Under the Ø42 stator of an ankle actuator, a rubber bellows must be held so that it seals against splashes yet can be pulled off by hand for service. Taking the stator's lower face as datum, the holder locates in a Ø30 hole in 0.8 mm sheet above it and carries below it the bellows' lip, which is moulded with a Ø37 bore, 1.5 mm thick and Ø41.6 outside; a Ø23 magnet turns and slides through the middle. The bellows pulls with only a few newtons, and 1,500 holders are needed a year.

A snap fit needs no clamp or tool, so the ring is a small hook, turned from 6061-T6.

The lip sits in a groove of Ø37.6, which stretches it by 2%. The groove is 1.3 mm wide between the stator's face and the hook, so the 1.5 mm lip is squeezed by 13% and seals on both sides. Below it the hook swells to Ø39.6 and then tapers to Ø37.4 at its tip, 3 mm under the stator. Pushed up that cone, the lip stretches by 7% and drops in; being open to the outside, it can be peeled off again.

On top, a Ø29.8 pilot 0.7 mm long enters the stator's hole, and a groove 1 mm wide and 0.3 deep holds the adhesive. The Ø25.4 bore leaves 1.2 mm round the magnet. The underside is recessed by 1 mm near the bore.

The part in CadQuery (millimetres):

```python
"""Bellows ring."""

import cadquery as cq

EDGE = 0.3  # lead-in chamfers
PILOT_H, PILOT_PLAY = 0.7, 0.2  # the pilot's height, and its play on diameter in the stator's hole
GLUE_R, GLUE_W, GLUE_DEPTH = 15.6, 1, 0.3  # the ring is centred on a mandrel while the adhesive cures
CUP_HOLE_D = 30
LIP_SEAT_D = 37.6
LIP_SEAT_W = 1.3
HOOK_D, HOOK_H, HOOK_BORE, HOOK_WEB, HOOK_RECESS_R = 39.6, 3, 25.4, 2, 15.2
HOOK_LAND, HOOK_NOSE_D = 0.2, 37.4


PILOT_R = (CUP_HOLE_D - PILOT_PLAY) / 2


def glue_groove():
    return cq.Workplane("XY").circle(GLUE_R + GLUE_W / 2).circle(GLUE_R - GLUE_W / 2).extrude(-GLUE_DEPTH)


HOOK_OUTSIDE = [(PILOT_R - EDGE, PILOT_H), (PILOT_R, PILOT_H - EDGE), (PILOT_R, 0), (LIP_SEAT_D / 2, 0), (LIP_SEAT_D / 2, -LIP_SEAT_W),
                (HOOK_D / 2, -LIP_SEAT_W), (HOOK_D / 2, -LIP_SEAT_W - HOOK_LAND), (HOOK_NOSE_D / 2, -HOOK_H)]
HOOK_INSIDE = [(HOOK_RECESS_R + HOOK_H - HOOK_WEB, -HOOK_H), (HOOK_RECESS_R, -HOOK_WEB), (HOOK_BORE / 2 + EDGE, -HOOK_WEB), (HOOK_BORE / 2, EDGE - HOOK_WEB), (HOOK_BORE / 2, PILOT_H)]

ring = (
    cq.Workplane("XZ")
    .polyline(HOOK_OUTSIDE + HOOK_INSIDE)
    .close()
    .revolve(360, (0, 0, 0), (0, 1, 0))
    .cut(glue_groove())
)

result = ring
```
